Until the customer plugs in the cable, the encoder socket of our servo motor needs closing. People pull the closure off by hand, and it must not fall off in transport.

Measure from the flat pad on which the socket stands. The pad is 19 x 14 mm with 3 mm corners. The socket on it is 16.5 x 11.5 mm with 1.7 mm corners and 5.5 mm high. A groove runs round it, centred 3 mm above the pad, 1.2 mm wide and 0.45 mm deep.

Motors are set down on this side. The neighbouring lead housing stands 12.8 mm above the level of our pad, and the motor should lie level on the two. There is room up to 18 mm. Dust and splashes, no load but the motor's 0.9 kg. We need 100,000 a year.

Something that stretches over a socket and grips it again should be soft, so this is a TPE cap, injection-moulded. The elastic wall lets the mould's core pull out past the inner bead.

The rim matches the pad, 19 x 14 mm, with a 1.3 mm wall. Inside it measures 16.4 x 11.4 mm, 0.05 mm tight on each side of the socket, which keeps dust out. A bead 1 mm wide stands 0.35 mm inward, 3 mm above the rim, and snaps into the groove. Its edges are chamfered, so it rides on and off by hand.

The end is slanted by 15°. It is 11 mm high at the middle, and its rounded high edge comes to about 12.8 mm, level with the lead housing, so the motor lies on both. The walls lean in by 1° for the mould.

The model, in build123d:

```python
"""Dust cap."""

import math
from build123d import *

DUST_CAP, DUST_CAP_R, DUST_CAP_H, DUST_CAP_SLANT, DUST_CAP_WALL = (19, 14), 3, 11, 15, 1.3
BEAD_Z, BEAD_H, BEAD_W = 3, 0.35, 1  # holds the dust cap on


def tan(degrees):
    return math.tan(math.radians(degrees))


def drafted(sketch, amount, angle, edge_r=0):
    """A sketch extruded with walls that lean in by the angle, and its far edges rounded."""
    prisms = []
    for face in sketch.faces():
        base = Plane(face)
        with BuildPart() as prism:
            extrude(face, amount)
            draft(prism.faces().filter_by(lambda f: abs(f.normal_at().dot(base.z_dir)) < 0.5), base, math.copysign(angle, amount))
            if edge_r:
                fillet(prism.faces().sort_by(Axis(base.origin, base.z_dir * amount))[-1].edges(), edge_r)
        prisms.append(prism.part)
    return prisms


def rounded(plane, width, height, radius):
    with BuildSketch(plane) as face:
        RectangleRounded(width, height, radius)
    return face.sketch


def bead_band(deeper=0):
    """The ring in which the dust cap's bead and the socket's groove lie."""
    with BuildSketch(Plane.XY.offset(BEAD_Z)) as band:
        for inset, mode in ((DUST_CAP_WALL / 2, Mode.ADD), (DUST_CAP_WALL + BEAD_H + deeper, Mode.SUBTRACT)):
            RectangleRounded(DUST_CAP[0] - 2 * inset, DUST_CAP[1] - 2 * inset, DUST_CAP_R - inset, mode=mode)
    return band.sketch


def dust_cap_lump(inset):
    roof = Plane((0, 0, DUST_CAP_H), z_dir=(-tan(DUST_CAP_SLANT), 0, 1)).offset(-inset)
    with BuildPart() as lump:
        add(drafted(rounded(Plane.XY, DUST_CAP[0] - 2 * inset, DUST_CAP[1] - 2 * inset, DUST_CAP_R - inset), 2 * DUST_CAP_H, 1))
        split(bisect_by=roof, keep=Keep.BOTTOM)
        fillet(lump.faces().sort_by(Axis.Z)[-1].edges(), 2.4 - inset)
    return lump.part


with BuildPart(mode=Mode.PRIVATE) as bead:
    extrude(bead_band(), BEAD_W / 2, both=True)
    chamfer([edge for face in bead.faces().filter_by(Plane.XY) for edge in face.inner_wires()[0].edges()], BEAD_H + 0.05)
with BuildPart() as cap:
    add(dust_cap_lump(0))
    add(dust_cap_lump(DUST_CAP_WALL), mode=Mode.SUBTRACT)
    add(bead.part)

result = cap.part
```
